- Closes the gear case of a robot vacuum's left side brush and carries its motor.
- Datum: output gear's axis on the case's rim; x and y in the rim plane, z up.
- Case: open top with rounded ends, radius 14.8 at (0, 0) and 14.7 at (−25.0, −16.6); wall 1.4 thick.
- Output gear: 3.05 mm stub, ends at z 0.4 with a gate mark on its tip; up to 10 N sideways at stall, 180 rpm.
- Cluster gear's pin: 2 mm, at (−12.5, −8.3); ends at z 0.4; shares about 15 N with the case at stall. The gear on it, 25.7 across, reaches up to z −1.75.
- Motor: stands at (−25.0, −16.6), 32 across, 46 g, 6.4 pilot, two M2 holes 17 apart.
- Screw posts under the case's ears, for 2.2 × 9.5 tapping screws: (15, 10), (−20, 9.5), (−42, −27).
- Grease inside, hair and dust outside.
- Yearly need: 100,000.

Three axes must stay at their centres, so one moulding locates all of them: the stub's bearing, the pin's hole and the motor's pilot. Nylon can serve as the bearing itself under grease, which saves a bush. The stub turns in a 3.2 mm blind hole. At stall its pressure is 10 N / (3.05 × 2 mm), under 2 MPa.

The plate is 1.6 mm thick. That is too thin to hold a pin, so bosses 1.6 mm deep hang under both gear axes. The pin presses into 1.97 mm. Above the stub a small boss gives 0.6 mm of extra room over the gate mark.

A spigot 1 mm high fits inside the case wall with 0.15 mm of play and sets the lid square. Three ears match the case's, so the same screws clamp lid and case to their posts.

The model, in build123d:

```python
"""Left brush lid. The case's rim, z 0 in the brief, lies at z 22.1 here."""

from functools import cache
from math import acos, atan2, cos, degrees, hypot, radians, sin, tan
from build123d import *

THIN = 1.6
DRAFT = 0.6
CLEAR_S = 2.5
MODULE = 0.5
BRUSH_TEETH = (10, 50)
PIN_D = 2
PLASTIC_GRIP = 0.03  # holds a pin until its case is shut; then the pin lies between two floors
MOTOR_HOLES = 17
BRUSH_STAGE, BRUSH_LINE = MODULE * sum(BRUSH_TEETH) / 2, 213.5
CASE_TOP = 22.1
CASE_EARS = [(15, 10), (-20, 9.5), (-42, -27)]
GATE_RELIEF = (2.2, 0.6)
ADD = Mode.ADD
CUT = Mode.SUBTRACT


def polar(r, angle):
    return r * cos(radians(angle)), r * sin(radians(angle))


def outline(*corners, r=0):
    """A closed sketch through corners (x, y) or (x, y, fillet radius)."""
    with BuildSketch() as sketch:
        Polygon(*[corner[:2] for corner in corners], align=None)
        for corner in corners:
            if radius := corner[2] if len(corner) > 2 else r:
                fillet(sketch.vertices().sort_by_distance(corner[:2])[0], radius)
    return sketch.sketch


def link(a, b, ra, rb):
    """Two circles and the tangents between them."""
    line = degrees(atan2(b[1] - a[1], b[0] - a[0]))
    spread = degrees(acos((ra - rb) / hypot(b[0] - a[0], b[1] - a[1])))
    near = [Vector(a) + polar(ra, line + turn) for turn in (spread, 180, -spread)]
    far = [Vector(b) + polar(rb, line + turn) for turn in (-spread, 0, spread)]
    with BuildSketch() as sketch:
        with BuildLine():
            ThreePointArc(*near)
            Line(near[2], far[0])
            ThreePointArc(*far)
            Line(far[2], near[0])
        make_face()
    return sketch.sketch


def pad(sketch, z0, z1, mode=ADD, draft=DRAFT, corner=0):
    """Extrudes a sketch that lies at z0; draft narrows it toward z1, where corner rounds its edges."""
    root = Plane((0, 0, z0), z_dir=(0, 0, z1 - z0))
    solids = [Solid.extrude(Pos(Z=z0) * face, (0, 0, z1 - z0)) for face in sketch.faces()]
    solids = [solid.draft(solid.faces().sort_by(Axis.Z)[1:-1], root, draft) if draft else solid for solid in solids]
    add([solid.fillet(corner, solid.faces().sort_by(Axis.Z, reverse=z1 < z0)[-1].edges()) if corner else solid for solid in solids], mode=mode)


def turned(*profile, mode=ADD):
    """Revolves a profile (radius, z) about z."""
    add(revolve(Plane.XZ * outline(*profile), Axis.Z, mode=Mode.PRIVATE), mode=mode)


def boss(d, z0, z1, mode=ADD, draft=DRAFT, corner=0):
    """A round boss or hole of diameter d at z0; draft narrows it toward z1, where corner rounds its edge."""
    turned((0, z0), (d / 2, z0), (d / 2 - abs(z1 - z0) * tan(radians(draft)), z1, corner), (0, z1), mode=mode)


def rod(d, z0, z1, mode=ADD):
    boss(d, z0, z1, mode, draft=0)


def bore(d, z0, z1):
    rod(d, z0, z1, CUT)


def handed(part, hand, plane=Plane.YZ):
    return part if hand > 0 else mirror(part, plane)


CLUSTER_AT, BRUSH_MOTOR_AT = polar(BRUSH_STAGE, BRUSH_LINE), polar(2 * BRUSH_STAGE, BRUSH_LINE)


def case_plan(inset=0):
    return link((0, 0), BRUSH_MOTOR_AT, 14.8 - inset, 14.7 - inset)


def case_ears(z0, z1):
    for ear, root in zip(CASE_EARS, ((0, 0), CLUSTER_AT, BRUSH_MOTOR_AT)):
        pad(link(ear, root, 3, 7), z0, z1, draft=0)
        with Locations(ear):
            bore(CLEAR_S, z0, z1)


@cache
def make_brush_lid(hand):
    top = CASE_TOP + THIN
    with BuildPart() as part:
        pad(case_plan(), CASE_TOP, top, draft=0)
        case_ears(CASE_TOP, top)
        with BuildPart():  # spigot
            pad(case_plan(1.55), CASE_TOP, CASE_TOP - 1, draft=0)
            pad(case_plan(2.65), CASE_TOP, CASE_TOP - 1, CUT, 0)
        with Locations((0, 0), CLUSTER_AT):
            rod(5.6, CASE_TOP, CASE_TOP - THIN)
        bore(3.2, CASE_TOP - THIN, CASE_TOP + 0.55)
        relief, deep = GATE_RELIEF  # over the gate on the output gear's stub
        boss(relief + 2.4, top, top + deep)
        bore(relief, CASE_TOP, CASE_TOP + 0.55 + deep)
        with Locations(CLUSTER_AT):
            bore(PIN_D - PLASTIC_GRIP, CASE_TOP - THIN, CASE_TOP + 0.6)
        with Locations(Pos(BRUSH_MOTOR_AT) * Rot(Z=BRUSH_LINE)):
            bore(6.6, CASE_TOP, top)
            with Locations((0, MOTOR_HOLES / 2), (0, -MOTOR_HOLES / 2)):
                bore(2.2, CASE_TOP, top)
    return handed(part.part, hand)


result = make_brush_lid(1)
```
